- Connects the protective earth lead, which ends in an M4 eye, to the base of an aluminium RF box. The operating RF current returns elsewhere.
- Datum, mm: outward from the side face of the base's flange, z up from the chamber plate, y rearward from the box's front.
- Base flange: upright, 18 high, with M4 threads at y = 102 and 118, z = 11.
- Cover: its 2 mm wall lies against that flange and lifts straight up while the tab stays. Its cut-out there is 31 wide, centred on y = 110, and reaches z = 17.
- The lead's eye goes on from above and must clear the heads of the fixing screws.
- Room: nothing below z = 0; a housing overhangs from z = 69; 118 outward.
- Dry room air, 10 to 40 °C.
- 200 a year.

The lead needs a stud outside the cover, joined directly to the base. An angle of 3 mm brass does this: laser-cut, bent once and tin plated. Brass conducts well, and the tin slows corrosion where it meets the aluminium base.

The upright leg is 28 wide and 16 high. It leaves 1.5 mm on each side and 1 mm above in the cover's cut-out, so the cover lifts off past it. Two screws keep the tab from turning when the lead is tightened. Their 4.5 mm holes begin 2.75 mm from the bend, less than one thickness, so they are drilled after bending.

The other leg lies flat at z = 0. It holds a pressed-in M4 stud 22 mm from the base, while the screw heads end at about 7.5 mm. Beside the stud there is (21.3 - 4) x 3 = 52 mm² of metal. The leg tapers to 6 wide and ends 72 mm out.

CAD program (build123d, mm):

```python
"""Earth tab. Its origin is on the side face of the base's flange, at y = 110 from the box's front and z = 0; outward is -x."""

from build123d import *

SHEET = 2
FLANGE_HOLE = 11
M4_CLEAR = 4.5
STUD = 4  # self-clinching studs
TAB_LONG, TAB_WIDE, TAB_TIP, TAB_THICK, TAB_Y = 72, 6, 20, 3, 110
TAB_ROOT, TAB_HIGH, TAB_SCREWS = 28, 16, [(TAB_Y + y, FLANGE_HOLE) for y in (-8, 8)]
TAB_STUD = 22  # takes the protective earth lead; the RF current returns elsewhere


def at_x(x):
    """A plane across x; its coordinates are (y, z)."""
    return Plane.YZ.offset(x)


def at_y(y):
    """A plane across y that faces the front; its coordinates are (x, z)."""
    return Plane.XZ.offset(-y)


def at_z(z):
    return Plane.XY.offset(z)


def folded(across, span, corners, thick=SHEET):
    """Sheet folded round the given outside corners, anticlockwise, over a span along the bends."""
    start, end = across(span[0]), across(span[1])
    points, here = [Vector(corner) for corner in corners], corners[0]
    with BuildPart() as sheet:
        with BuildSketch(start):
            with BuildLine():
                for before, corner, after in zip(points, points[1:], points[2:]):
                    leg = Line(here, corner + (before - corner).normalized() * 2 * thick)
                    here = corner + (after - corner).normalized() * 2 * thick
                    TangentArc(leg @ 1, here, tangent=leg % 1)
                Line(here, points[-1])
                offset(amount=thick, side=Side.LEFT)
            make_face()
        extrude(amount=span[1] - span[0], dir=end.origin - start.origin)
    return sheet.part


def punches(plane, centres, diameter, reach=SHEET):
    """Round holes through a sheet that has one face on the plane."""
    with BuildPart() as tools:
        with BuildSketch(plane), Locations(*centres):
            Circle(diameter / 2)
        extrude(amount=reach, both=True)
    return tools.part


half = [(-3 * TAB_THICK, TAB_ROOT / 2), (TAB_TIP - TAB_LONG, TAB_WIDE / 2), (-TAB_LONG, TAB_WIDE / 2)]
with BuildPart() as tab:
    with BuildSketch():
        Polygon(*half, *[(x, -y) for x, y in reversed(half)], align=None)
    extrude(amount=TAB_THICK)
    add(folded(at_y, (-TAB_ROOT / 2, TAB_ROOT / 2), [(half[0][0], 0), (0, 0), (0, TAB_HIGH)], TAB_THICK))
    add(punches(at_x(0), [(y - TAB_Y, z) for y, z in TAB_SCREWS], M4_CLEAR, TAB_THICK), mode=Mode.SUBTRACT)
    add(punches(at_z(0), [(-TAB_STUD, 0)], STUD, TAB_THICK), mode=Mode.SUBTRACT)

result = tab.part
```
